When a breaker pole is switched off, a spring must carry its toggle the last few degrees and hold it there. The origin is the toggle's axis; depth is measured from the toggle's side face, away from the viewer. A 4 mm trunnion runs along the axis. At off, a 1.6 mm peg on the toggle stands at (-3.4, 4.0), 1.6 mm deep. The case offers a ledge with its underside at y 2.6, from x -4.9 to the end wall at x -6.2, at depths of 0.4 to 2.6 mm. The case's side wall is at depth 2.6 mm.

The toggle turns 78° clockwise to on, and 4° anticlockwise beyond off. The spring drives it anticlockwise with about 4 N mm at off. Duty is 3,000 transfers, dry, -5 to 40 °C. Quantity: 200,000 a year.

The spring has a fixed ledge on one side, a moving peg on the other and only 2.6 mm of depth, which suits a short torsion coil round the trunnion. It is coiled from 0.4 mm spring steel wire.

With 3.75 turns the legs stand square to each other: one lies under the ledge, the other beside the peg. The coil is 2.1 mm deep. The ledge leg is 5.8 mm long and stops 0.4 mm short of the end wall. The peg leg is 5 mm, 1 mm past the peg's centre.

That is the spring as fitted at off, and the model shows it so. Coiled to that shape, it would not push the toggle at off. For its 55° preload it must be coiled with 3.75 - 55 / 360 = 3.6 turns, a mean diameter of 4.8 x 3.75 / 3.6 = 5.0 mm and its legs 35° apart, not 90°.

The left-hand winding tightens as the toggle goes to on. The mean diameter shrinks to 4.8 x 3.75 / 3.967 = 4.54 mm, so the bore is still 4.14 mm round a 4 mm trunnion.

A 55° preload gives 206,000 MPa x 0.001257 mm⁴ / 60 mm x 0.96 rad = 4.1 N mm at off. At on it is 133° and 10 N mm, or 10 / 0.0063 mm³ = about 1,600 MPa, so the wire must be a hard spring grade.

The model, in CadQuery:

```python
"""Toggle spring, drawn as fitted at off, not free.

The toggle's axis is z, which rises toward the toggle from the middle of the ledge leg, 2.3 mm deep.
Turn the model 90 degrees anticlockwise about z to place it as in the brief.
"""

import cadquery as cq

HAIR_PITCH = 0.45
RETURN_D = 0.4
RETURN_R = 2.4
RETURN_TURNS = 3.75
RETURN_LEGS = (5.8, 5)
d = RETURN_D
r = RETURN_R
pitch = HAIR_PITCH
turns = RETURN_TURNS
legs = RETURN_LEGS
left = True

coil = cq.Wire.makeHelix(pitch, pitch * turns, r, lefthand=left)
first, last = (
    cq.Vector(t.x, t.y, 0).normalized() for t in (coil.tangentAt(0), coil.tangentAt(1))
)
start, end = coil.startPoint(), coil.endPoint()
lead = cq.Edge.makeLine(start - first * legs[0], start)
tail = cq.Edge.makeLine(end, end + last * legs[1])
path = cq.Wire.assembleEdges([lead, *coil.Edges(), tail])

result = (
    cq.Workplane(cq.Plane(origin=lead.startPoint(), normal=first))
    .circle(d / 2)
    .sweep(path, isFrenet=True, transition="transformed")
)
```
